An 11.5 kg battery in a mower's control box must stay put through shocks of 4 g, so something has to press it down with 450 N. At the front there is an M5 thread, whose axis is the datum and lies 6 mm from the box's front wall; the rear wall, a 2 mm sheet that may be slotted, stands 116 mm behind the axis. The force goes into the battery through a foam pad 40 mm long, centred 63 mm behind the axis. Above the pad there are 16.5 mm to the lid, and a 9 mm cable crosses in that space. With two batteries in each machine, 1,000 are needed a year, near acid fumes.

With one screw only, the strap works as a beam: hooked in the rear wall, drawn down at the front and pressing in between. The moment under the pad is at most 450 × 63 × 54 / 117 = 13,100 N·mm. A section of 25 × 4 mm then sees 196 MPa. S235 would have little in hand, so it is S355. A thicker strap would take height that the cable needs.

At the rear it narrows to a tongue 18 mm wide, which passes through a slot and stands 4 mm out behind the wall. The shoulders beside the tongue stop 0.5 mm short of the sheet and keep the strap from sliding through.

At the front only 5 mm are left beyond the screw's axis. A closed hole would leave a rim of 2.25 mm, so the end is an open fork, 5.5 mm wide, under the screw's head.

It is laser-cut flat and zinc-plated against rust, though acid would attack the zinc.

The part in CadQuery (millimetres):

```python
"""Battery strap. Its forked end lies under its screw, which is the origin."""

import cadquery as cq

CLEARANCE = {3: 3.4, 4: 4.5, 5: 5.5, 6: 6.6, 8: 9, 10: 11, 12: 13.5, 16: 16.5}  # holes for screws
PLATE = 4  # thickness of the strap
BOX_Y = (-122, 4)
BOX_T = 2
BOX_REAR = BOX_Y[1] - BOX_T
TAB_AT = (-32, -114)
STRAP_WIDTH = 25
STRAP_TONGUE = 18
STRAP_SCREW_Y = TAB_AT[1]

shoulder = BOX_REAR - STRAP_SCREW_Y

tongue = (
    cq.Workplane("XY", origin=(0, shoulder - 0.5, 0))
    .box(STRAP_TONGUE, 6.5, PLATE, centered=(True, False, False))
    .edges("|Z and >Y")
    .fillet(2)
)

strap = (
    cq.Workplane("XY", origin=(0, -5, 0))
    .box(STRAP_WIDTH, shoulder - 0.5 + 5, PLATE, centered=(True, False, False))
    .edges("|Z and <Y")
    .fillet(2)
    .edges("|Z and >Y")
    .fillet(1)
    .union(tongue)
)

slot = (
    cq.Workplane("XY")
    .center(0, -5)
    .slot2D(12 + CLEARANCE[5], CLEARANCE[5], 90)
    .extrude(PLATE)
)

result = strap.cut(slot)
```
